Below each knee of a work suit sits a padded cuff that steadies the straps leading a spring's pull, up to 187 N, down to the boot. I'd like you to do its outer layer.

The leg there measures about 430 mm round over trousers. Inside your part come 5 mm of foam and a 1.5 mm lining, and the cuff is drawn about 3% tighter than the leg, so its outer face lies on a radius of 74 mm. Outside, a hook-and-loop band 50 mm wide is sewn on round it and closes the cuff; the straps are sewn to that band. Both long edges get piping with a 10 mm flange, held between your part and the lining. The cuff must open to go on and draw in on a thinner leg. People kneel in it on wet, gritty floors. Two per suit, 600 a year.

Grit and wet floors call for a tough, coated face, so I use Oxford 600D with a polyurethane coat. That cloth is about 0.5 mm thick; the model allows 1 mm for it, which lengthens the blank by less than 2 mm. The band carries the straps; this layer has to hold the band in place and take the scuffing on the 4 mm that the band leaves bare at each edge.

The height follows from the band: 50 mm plus 4 mm at each edge makes 58. The foam can stop 10 mm inside the edges, so the piping's flange lies flat between cover and lining and the seam goes through cloth only. Nothing is turned in, and the cut size is the finished size.

Round the leg the blank is about 443 mm long. On its radius that leaves an opening of some 18 mm, which the band can draw shut on a thinner leg before the ends meet.

Unrolled, it is a plain rectangle. The laser cuts it without a tool and seals the edge, which matters here because no hem protects it.

The model, in CadQuery:

```python
"""Shin cuff cover."""

import math
import cadquery as cq

CLOTH = 1
SHIN_CUFF = dict(radius=74, height=58)
CUFF_GAP = 16

cuff = SHIN_CUFF
thickness = CLOTH

radius = cuff["radius"] - thickness / 2
angle = math.radians(360 - CUFF_GAP)
width = angle * radius
end = 1  # straight run at each end of the bend


def fold(y, z):
    """Where the bend takes a point of the flat, in the piece's own coordinates."""
    turn = min(max(y / radius, 0), angle)
    past = y - turn * radius
    return (
        (radius + z) * math.sin(turn) + past * math.cos(turn),
        (radius + z) * math.cos(turn) - past * math.sin(turn) - radius,
    )


outer, inner = thickness / 2, -thickness / 2

result = (
    cq.Workplane("YZ")
    .moveTo(*fold(-end, outer))
    .lineTo(*fold(0, outer))
    .threePointArc(fold(width / 2, outer), fold(width, outer))
    .lineTo(*fold(width + end, outer))
    .lineTo(*fold(width + end, inner))
    .lineTo(*fold(width, inner))
    .threePointArc(fold(width / 2, inner), fold(0, inner))
    .lineTo(*fold(-end, inner))
    .close()
    .extrude(cuff["height"] / 2, both=True)
)
```
